A small lift tower has two uprights and a lead screw between them. This part ties the uprights at the bottom and steadies the screw's lower end. Datum: midway between the uprights, at their front faces.

- The uprights' inner faces are 324 apart, and they are 36 deep and 16 thick. Each has two clearance holes for M5 × 25 screws, 9 and 27 behind the front face and 13.3 above the top of the hot cover named below.
- The screw's axis is 17 behind the front face. Its 8 mm journal runs in a 688 bearing (8 × 16 × 5). Thrust is taken at the top.
- At the lowest position, four M4 cap heads under the lift nut, on a 28 mm circle about the screw, stop just above this part. If the lift overruns, they must land on it before glass rods 1.2 mm further down touch their cups. The drive can push with 1,000 N, and its current can be set lower.
- The tower travels over a hot steel cover whose top is 19.8 mm under those heads.
- 60 a year.

There are 19.8 mm between cover and screw heads. I give the bar 12, which leaves 7.3 mm of running clearance below and 0.5 above. An overrunning lift then lands after 0.5 mm, well before the rods' 1.2.

That landing is the load that sizes it. With 1,000 N in the middle of 324 mm and the ends taken as hinged, the moment is 81 N m. The section through the bearing seat has about 500 mm³, so the stress is some 160 MPa. 6061-T6 yields at about 275. But the bar bows 2 mm, and the rods have only 0.7 left, so the current must be set for 300 N or less.

The bar is 36 mm wide, like the uprights, so flat bar of one width serves both. The bearing seat is bored 6 mm deep from above. A 13 mm hole goes on through and leaves a shoulder under the outer ring. Each end has two M5 threads, made in a jig and 11.6 mm deep. It is anodised.

The model, in build123d:

```python
"""Low bar. Ties the uprights, and holds the lift screw's floating bearing. The nut's screws land on it 0.5 below the lift's lowest position, before the rods meet the cups.

x = 0 is midway between the uprights, their front faces lie at y = 126, and z is the height over the bench."""

from typing import NamedTuple
from build123d import *

UP = (0, 0, 1)
DOWN = (0, 0, -1)
SIDES = (-1, 1)
BEARING = {608: (8, 22, 7, 12.5), 688: (8, 16, 5, 10.6)}  # bore, outside, width, over the inner ring
SEAT = {size: outside - 0.01 for size, (inside, outside, *rest) in BEARING.items()}  # M7
TOWER_HALF = 170
UPRIGHT_T = 16
UPRIGHT_Y = (126, 162)
SCREW_Y = 143
LOW_BAR_Z = (195.5, 207.5)
TOP_BAR_Z = (394, 412)
PITCH = {3: 0.5, 4: 0.7, 5: 0.8, 6: 1, 8: 1.25}
LEAD_IN = 0.4
CAP = "Cap screw"
TAPPING = "Tapping screw"


class Screws(NamedTuple):
    """A set of like screws: the way their shanks point, and where their heads bear."""
    kind: str
    d: float
    length: float
    way: tuple
    seats: list

    def at(self, place):
        """The same screws, seen from the frame in which their own lies at place."""
        way = (Location((0, 0, 0), place.orientation) * Pos(*self.way)).position
        return self._replace(way=tuple(way), seats=[tuple((place * Pos(*p)).position) for p in self.seats])


def facing(point, way, along=None):
    """The place at point whose z runs along way."""
    return Plane(point, x_dir=along, z_dir=way).location


def block(x, y, z, mode=Mode.ADD):
    """A box between two values on each axis."""
    with Locations((sum(x) / 2, sum(y) / 2, sum(z) / 2)):
        Box(abs(x[1] - x[0]), abs(y[1] - y[0]), abs(z[1] - z[0]), mode=mode)


def boss(points, way, d, length, mode=Mode.ADD):
    with Locations(*[facing(p, way) for p in points]):
        Cylinder(d / 2, length, align=(Align.CENTER, Align.CENTER, Align.MIN), mode=mode)


def drill(points, way, d, depth):
    boss(points, way, d, depth, Mode.SUBTRACT)


def bore(points, way, d, depth):
    """A seat with a lead-in."""
    drill(points, way, d, depth)
    with Locations(*[facing(p, way) for p in points]):
        Cone(d / 2 + LEAD_IN, d / 2, LEAD_IN, align=(Align.CENTER, Align.CENTER, Align.MIN), mode=Mode.SUBTRACT)


def tap(*sets):
    """Tapped holes, a good three pitches deeper than the screws; pilot holes for screws that cut their own thread."""
    for s in sets:
        if s.kind == TAPPING:
            drill(s.seats, s.way, round(0.77 * s.d, 1), s.length + 1)
        else:
            drill(s.seats, s.way, s.d, s.length + round(3.3 * PITCH[s.d], 1))


UPRIGHT_HOLES_Y = (UPRIGHT_Y[0] + 9, UPRIGHT_Y[1] - 9)
BAR_SCREWS = [Screws(CAP, 5, 25, (-i, 0, 0), [(i * (TOWER_HALF + UPRIGHT_T / 2), y, sum(z) / 2) for y in UPRIGHT_HOLES_Y for z in (LOW_BAR_Z, TOP_BAR_Z)]) for i in SIDES]

half = TOWER_HALF - UPRIGHT_T / 2
with BuildPart() as bar:
    block((-half, half), UPRIGHT_Y, LOW_BAR_Z)
    bore([(0, SCREW_Y, LOW_BAR_Z[1])], DOWN, SEAT[688], BEARING[688][2] + 1)
    drill([(0, SCREW_Y, LOW_BAR_Z[0])], UP, 13, LOW_BAR_Z[1] - LOW_BAR_Z[0])
    tap(*BAR_SCREWS)

result = bar.part
```
